- An end plate for the brace that ties together the two beams of a robot's upper arm.
- On one side: a rectangular steel tube, 60 × 50 mm outside, centred on the plate, with its 60 mm side along the beam.
- On the other: a milled pad on the beam with four M8 threads, 84 mm apart along the beam and 38 mm across. A 1 mm shim lies between.
- The finished brace measures 328 mm over both plates; the tube is cut to suit.
- Load: 13 kN pull or push along the tube, from the base drive's peak torque.
- The outer faces must be flat and parallel, or the screws will bend the beams.
- 800 a year, two in each arm.

In tension the plate bends between the screws and the tube. Two screws on one side carry 6,500 N at 42 − 30 = 12 mm from the tube's wall. Over a section of 62 × 10 mm that is 6,500 × 12 / 1,033 = 75 MPa, so 10 mm of S355 is ample and stays stiff.

The outline is 104 × 62 mm with 8 mm corners. It leaves 5.5 mm of metal outside the 9 mm holes lengthwise, and 6 mm beside the tube for the weld.

The blank is cut by laser and the holes are drilled. Welding pulls a plate out of flat, so the outer face is milled only once the tube is on. That cut also sets the brace's 328 mm.

CAD program (build123d, mm):

```python
"""Brace plate."""

import math
from typing import NamedTuple
from build123d import *

METRIC = {3: (0.5, 2.5, 3.4, 5.5, 2.5, 6.5), 4: (0.7, 3.3, 4.5, 7, 3, 8), 5: (0.8, 4.2, 5.5, 8.5, 4, 10), 6: (1, 5, 6.6, 10, 5, 11),
          8: (1.25, 6.8, 9, 13, 6, 15), 10: (1.5, 8.5, 11, 16, 8, 18), 12: (1.75, 10.2, 13.5, 18, 10, 20),
          16: (2, 14, 17.5, 24, 14, 26), 20: (2.5, 17.5, 22, 30, 17, 33), 24: (3, 21, 26, 36, 19, 48)}


def grid(width, height, *more):
    return [(u * width / 2, v * height / 2, *more) for u, v in ((1, 1), (-1, 1), (-1, -1), (1, -1))]


class Bolts(NamedTuple):
    """A screwed joint. The face looks toward the heads, which bear `grip` above it; the threads lie below it."""
    face: Plane
    spots: list
    size: int
    grip: float
    length: float
    fine: float = 0  # pitch, if it isn't the coarse one

    @property
    def pitch(self):
        return self.fine or METRIC[self.size][0]

    @property
    def core(self):
        return self.size - self.fine if self.fine else METRIC[self.size][1]

    @property
    def thread(self):
        return self.length - self.grip + 2 * self.pitch

    @property
    def drilled(self):
        return self.thread + 2 * self.pitch

    def on(self, plane):
        return self._replace(face=Plane(plane.location * self.face.location))

    def places(self, height=0):
        return [self.face.location * Pos(u, v, height) for u, v in self.spots]


BRACE_PLATE = (104, 62, 10)
BRACE_BOLTS = Bolts(Plane.XY, grid(84, 38), 8, BRACE_PLATE[2], 25)


def rounded(corners):
    """A face through corners (u, v) or (u, v, radius); a negative radius is a chamfer."""
    points = [Vector(*corner[:2]) for corner in corners]
    runs = []
    for k, corner in enumerate(corners):
        here = points[k]
        if len(corner) == 2:
            runs.append([here])
            continue
        back, on = (points[k - 1] - here).normalized(), (points[(k + 1) % len(points)] - here).normalized()
        if corner[2] < 0:
            runs.append([here - back * corner[2], here - on * corner[2]])
            continue
        half = math.radians(back.get_angle(on)) / 2
        reach = corner[2] / math.tan(half)
        runs.append([here + back * reach, here + (back + on).normalized() * corner[2] * (1 / math.sin(half) - 1), here + on * reach])
    edges = []
    for run, following in zip(runs, runs[1:] + runs[:1]):
        if len(run) > 1:
            edges.append(Edge.make_three_point_arc(*run) if len(run) == 3 else Edge.make_line(*run))
        edges.append(Edge.make_line(run[-1], following[0]))
    return Face(Wire(edges))


def make_plate(outline, thickness, *joints):
    with BuildPart() as plate:
        with BuildSketch():
            add(outline)
            for bolts in joints:
                with Locations(*bolts.spots):
                    Circle(METRIC[bolts.size][2] / 2, mode=Mode.SUBTRACT)
        extrude(amount=thickness)
    return plate.part


result = make_plate(rounded(grid(*BRACE_PLATE[:2], 8)), BRACE_PLATE[2], BRACE_BOLTS)
```
